The pelvis frame of a walking exoskeleton is two 8 mm aluminium plates, held 56 mm apart by seven posts. At each post both plates have a round seat, 10 mm wide and 2.5 mm deep, with a 6.6 mm hole for an M6 screw on the same axis. Two of the posts also act as end stops for a swinging crank each: its faces are cut to meet a 16 mm round, and press on the middle 32 mm of the post with up to 4.7 kN across its axis. All seven should be alike, indoors in a dry housing; seven are needed a year.

The stop load sizes all seven, since they are to be alike. Taken as a beam on two supports, the post sees 4,700 / 4 × (56 − 16) = 47 Nm in bending. A solid 16 mm round has a section modulus of 402 mm³, so that is 117 MPa, well within 7075-T6.

I turn it from bar. The shoulders are 56 mm apart and set the plates' distance. A 9.96 mm spigot, 2 mm long, enters each plate's seat, so the side load goes into the plate through the spigot and not through the screw. It stops 0.5 mm short of the seat's floor, so the shoulder always seats first.

Each end has an M6 thread 17 mm deep. With the drill's run-out that leaves about 20 mm solid in the middle, where the bending is greatest.

The model, in CadQuery:

```python
"""Frame post."""

import math
import cadquery as cq

LEAD_IN = 0.5
SLIP = 0.04
PITCH = {2.5: 0.45, 3: 0.5, 4: 0.7, 5: 0.8, 6: 1, 8: 1.25, 10: 1.5}
TAP_DRILL = {2.5: 2.05, 3: 2.5, 4: 3.3, 5: 4.2, 6: 5, 8: 6.8, 10: 8.5}
DRILL_POINT = 140
BACK_X = -185
REAR_X = -241
POST_D = 16


def tapped(m, depth, z):
    """A blind thread, with the drilled hole that runs on under it."""
    r = TAP_DRILL[m] / 2
    end = depth + 2 * PITCH[m]
    tip = end + r / math.tan(math.radians(DRILL_POINT / 2))
    return (
        cq.Workplane("XZ", origin=(0, 0, z))
        .polyline([(0, 0), (m / 2, 0), (m / 2, depth), (r, depth), (r, end), (0, tip)])
        .close()
        .revolve(360, (0, 0, 0), (0, 1, 0))
    )


length = BACK_X - REAR_X
depth = 17

spigots = (
    cq.Workplane("XY", origin=(0, 0, -2))
    .circle(5 - SLIP / 2)
    .extrude(length + 4)
    .faces("<Z or >Z")
    .edges()
    .chamfer(LEAD_IN)
)
thread = tapped(6, depth, -2)

result = (
    cq.Workplane("XY")
    .circle(POST_D / 2)
    .extrude(length)
    .union(spigots)
    .cut(thread)
    .cut(thread.mirror("XY", (0, 0, length / 2)))
)
```
